We need 4,000 a year of a plug for the closed end of an air cylinder at up to 1 MPa. Taking the face that rests on its snap ring as zero, the body's 42 mm seat ends in a step 4.0 mm further in, and the mounting face is 4.5 mm further out, which nothing may pass. The ring is 1.5 mm thick and closes to 37.4 mm inside when it is fitted. A 39 × 1.5 mm O-ring seals the seat, and the piston's 32 mm end comes down to the zero face and may overrun it by 0.7 mm.

The pressure pushes this cover on to its ring with π/4 × 42² × 1 = 1,385 N. Everything about it is round, so it is turned from 6061-T6 bar and anodised.

The flange is 41.9 mm across and 4 mm thick, just enough for a 2 mm O-ring groove with 1 mm lands. The piston's end needs more depth than that, so the cover is dished: 32.6 mm across and 4.7 mm deep, with a 0.5 mm chamfer at the floor. The dish runs into a boss on the outside, 36 mm across, which passes inside the ring even when that is closed.

The boss is 4 mm high and ends 0.5 mm short of the mounting face. It leaves a floor of 3.3 mm. As a simply supported disc of 16.3 mm radius that floor sees about 1.24 × 1 × (16.3 / 3.3)² = 30 MPa.

CAD program (build123d, mm):

```python
"""Rear cover. From the face that lies on the snap ring. It is dished, to take the piston's closed end."""

from build123d import *

OVERRUN = 0.7  # room past each end of the stroke, into which the bumpers give
COATED_SLIP = 0.1
EDGE, MOUTH = 0.3, 0.5  # chamfers
SEAT_D = 42
REAR_STEP_Z = 8.5
GLAND_W = 2
GLAND_DEPTH = 1.15
COVER_GLAND_D = SEAT_D - 2 * GLAND_DEPTH
COVER_D = SEAT_D - COATED_SLIP
BUMPER_PROUD = 0.5
CUP_D = 32
CUP_L = 4.5
LOWEST_Z = REAR_STEP_Z + BUMPER_PROUD - CUP_L
REAR_T, REAR_BOSS_D, REAR_BOSS_L = 4, 36, 4  # the snap ring closes round the boss
REAR_RECESS_D, REAR_RECESS_L = CUP_D + 0.6, REAR_STEP_Z - LOWEST_Z + OVERRUN


def half_section(points):
    """Half of a round piece's section, from (radius, height) corners."""
    with BuildSketch(Plane.XZ) as section:
        with BuildLine():
            Polyline(*points, close=True)
        make_face()
    return section.sketch


def gland(r, start, width, floor_d):
    """Corners of a groove in a round face of radius r, going up."""
    return [(r, start), (floor_d / 2, start), (floor_d / 2, start + width), (r, start + width)]


r, boss, recess, floor = COVER_D / 2, REAR_BOSS_D / 2, REAR_RECESS_D / 2, REAR_T - REAR_RECESS_L
with BuildPart() as cover:
    revolve(half_section([
        (0, -REAR_BOSS_L), (boss - EDGE, -REAR_BOSS_L), (boss, EDGE - REAR_BOSS_L), (boss, 0), (r - EDGE, 0), (r, EDGE),
        *gland(r, (REAR_T - GLAND_W) / 2, GLAND_W, COVER_GLAND_D), (r, REAR_T - EDGE), (r - EDGE, REAR_T),
        (recess + EDGE, REAR_T), (recess, REAR_T - EDGE), (recess, floor + MOUTH), (recess - MOUTH, floor), (0, floor)]), Axis.Z)

result = cover.part
```
